- Job: left wall of a -80 °C freezer chamber, between the stored racks and the insulation.
- Datums: door sealing plane for depth, chamber mid-height for height.
- Closes the open side of a folded roof, back and floor: 1,300 mm high inside, back face at 660 mm, inside bend radius 1 mm. The joint must be gas-tight.
- Front edge butts on a plastic frame at 3 mm depth.
- Shelf rail: M5 screws at 125 mm depth, 572 mm up and 585 mm down; 441 N downward (3 shelves × 147 N).
- Two door catches: M4 screws at 37 mm depth, 309 and 343 mm above and below; 30 N each.
- A crossbar's bracket sits at mid-height, 17 to 39 mm deep.
- Outside: evaporator tube at 72 mm pitch, from 70 mm depth back, between 545 mm up and 463 mm down; then rigid foam. About 35 W/m² leaks in (estimate).
- Washed with water and 70% ethanol.
- 1,500 a year.

This wall is a flat laser-cut sheet of 304, 657 × 1,300 × 1 mm, TIG-welded on three edges to the folded part of the chamber. Keeping it flat leaves all the bending to that neighbour. Its two rear corners are rounded to 1 mm to follow the neighbour's bends, so the weld has no gap to bridge there.

The sheet also carries heat to the evaporator. Halfway between tubes it is warmer by 35 × 0.036² / (2 × 15 × 0.001) = 1.5 K, so 1 mm is enough there although stainless conducts poorly. The lowest 187 mm has no tube. By conduction alone its bottom edge would be 35 × 0.187² / (2 × 15 × 0.001) = 41 K warmer, so most of that heat goes into the chamber's air instead. At about 4 W/m²K (estimate) this strip runs up to 35 / 4 = 9 K above the air; measure it on the first cabinet.

It is too thin for threads. Two 6.4 mm holes take clinched M5 nuts for the rail, and four 5.4 mm holes take M4 nuts for the catches. The rail's nuts lie above and below the band of tubes, and the catches' nuts lie in front of it, so the tube runs straight past them. 304 stays tough in the cold and stands the washing.

CAD program (build123d, mm):

```python
"""Left liner."""

from build123d import *

LEFT = (-1, 0, 0)
BOTH, CUT = (-1, 1), Mode.SUBTRACT
SKIN = 1
CW, CH, CD = 303, 650, 660  # chamber: half width, half height, back wall
FRAME_T = 3
RAIL_SCREWS = (-585, 572)
RAIL_Y = 125
INNER_Z = 326
CATCH_Y = 30
CATCH_PITCH = 34


def facing(point, way):
    return Plane(point, z_dir=way).location


CATCH_SCREWS = [(CATCH_Y + 7, a * INNER_Z + b * CATCH_PITCH / 2) for a in BOTH for b in BOTH]


def block(xs, ys, zs, mode=Mode.ADD):
    with Locations((sum(xs) / 2, sum(ys) / 2, sum(zs) / 2)):
        Box(*(abs(b - a) for a, b in (xs, ys, zs)), mode=mode)


def rods(d, points, way, length, mode=Mode.ADD):
    with Locations(*[facing(p, way) for p in points]):
        Cylinder(d / 2, length, align=(Align.CENTER, Align.CENTER, Align.MIN), mode=mode)


def holes(d, points, way, depth=6):
    rods(d, points, way, depth, CUT)


side = -1

with BuildPart() as liner:
    block((side * CW, side * (CW + SKIN)), (FRAME_T, CD), (-CH, CH))
    fillet(liner.edges().filter_by(Axis.X).group_by(Axis.Y)[-1], SKIN)
    holes(6.4, [(side * CW, RAIL_Y, z) for z in RAIL_SCREWS], (side, 0, 0))
    if side < 0:
        holes(5.4, [(-CW, *p) for p in CATCH_SCREWS], LEFT)

result = liner.part
```
